- Electrical contact under a floor robot, on which a dock's sprung pin presses to charge it.
- Datum: the contact face, z = 0, with z up into the robot.
- The robot's plastic floor lies from z = 0.5 to 3.5. It can have slots wherever this part needs them.
- The pin arrives along x and may stop several millimetres off in x or y.
- The charger takes 0.8 A at 19 V.
- The lead inside ends in a quick-connect receptacle for a blade of 2.8 × 0.5 mm.
- The pin pushes upward, and the receptacle is pushed on and pulled off from above.
- Damp floors, dust and thousands of dockings.
- Two per robot, 120,000 a year.

The lead's receptacle wants a blade 0.5 mm thick, so the whole part is stamped from 0.5 mm brass strip. Contact, legs and blade are one piece, without a solder joint or rivet. Brass bends well and carries 0.8 A easily through 2.8 × 0.5 = 1.4 mm². Nickel plating keeps damp from tarnishing the face.

The face is 14 × 17 mm, so a pin that stops 5 mm off centre still lands on it. But the pin comes in over the edge at x = 7 or -7, which stands 0.5 mm proud of the floor. Left square, over thousands of dockings it would scrape the pin and lose its nickel. So the contact face is rounded to a radius of 0.4 mm all round, except where the legs leave it. Its flat still reaches 6.6 mm from the centre along x.

Three legs pass through the floor and are folded over its top, which clamps the 3 mm of plastic between face and tabs. One leg, 6 mm wide, stands at one end, and two of 2.8 mm at the other. Between those two the blade rises to z = 11.5, which is 8 mm above the floor. The receptacle would catch on a square tip, so the tip has a bevel of 0.15 mm at 45° on both faces, which leaves it 0.2 mm thick.

The bends have an inside radius of 0.5 mm, equal to the thickness, so the brass doesn't crack.

CAD program (OpenSCAD, mm):

```openscad
// Charging pad. A plated contact whose three legs pass through the floor and are folded over it, beside an upright blade for the lead; z = 0 is its contact face.

$fn = 96;

UNDER_Z = 14;
FLOOR_Z = 17;
PAD_W = 14;
PAD_L = 20;
PAD_T = 0.5;
PAD_LEG_W = 6;
PAD_LEG_H = 7;
// blade for a 2.8 x 0.5 quick-connect receptacle, DIN 46244
PAD_TAB_W = 2.8;
PAD_TAB_PITCH = 4.1;
PAD_TAB_H = 11.5;

folded = true;

half = PAD_L / 2;
bend = 2 * PAD_T;
corner = 1;
edge = 0.4;
tip = 0.15;

module rect(x0, x1, y0, y1, r = 0) {
    translate([x0, y0])
        offset(r = r) offset(delta = -r)
            square([x1 - x0, y1 - y0]);
}

// A section in y and z, drawn out along x from start to end.
module prism(start, end) {
    translate([start, 0, 0])
        rotate([90, 0, 90])
            linear_extrude(end - start) children();
}

// The section of a leg on the side +y, cut off at the height kept or folded over at height.
module channel(height, kept = undef) {
    tab = PAD_LEG_H - (height - bend) - PI / 2 * 1.5 * PAD_T;
    difference() {
        intersection() {
            difference() {
                rect(-half, half, 0, height, bend);
                rect(PAD_T - half, half - PAD_T, PAD_T, height - PAD_T, PAD_T);
            }
            rect(0, half + 1, -1, kept ? kept : height + 1);
        }
        if (!kept)
            rect(-1, half - bend - tab, bend, height + 1);
    }
}

module leg() {
    if (folded)
        channel(FLOOR_Z - UNDER_Z + bend);
    else
        channel(PAD_LEG_H + 3, PAD_LEG_H);
}

module blade() {
    difference() {
        channel(PAD_TAB_H + 3, PAD_TAB_H);
        // the blade's tip leads the receptacle on
        for (y = [half - PAD_T, half])
            translate([y, PAD_TAB_H]) circle(tip, $fn = 4);
    }
}

module plate() {
    length = PAD_L - 2 * bend - 1;
    hull()
        for (x = [-1, 1], y = [-1, 1])
            translate([x * (PAD_W / 2 - corner), y * (length / 2 - corner), 0])
                rotate_extrude()
                    polygon(concat(
                        [[0, PAD_T], [0, 0]],
                        // the dock's pin rides over this edge
                        [for (a = [-90 : 3.75 : 0])
                            [corner - edge + edge * cos(a), edge + edge * sin(a)]],
                        [[corner, PAD_T]]
                    ));
}

union() {
    plate();
    mirror([0, 1, 0]) prism(-PAD_LEG_W / 2, PAD_LEG_W / 2) leg();
    for (x = [-PAD_TAB_PITCH, PAD_TAB_PITCH])
        prism(x - PAD_TAB_W / 2, x + PAD_TAB_W / 2) leg();
    prism(-PAD_TAB_W / 2, PAD_TAB_W / 2) blade();
}
```
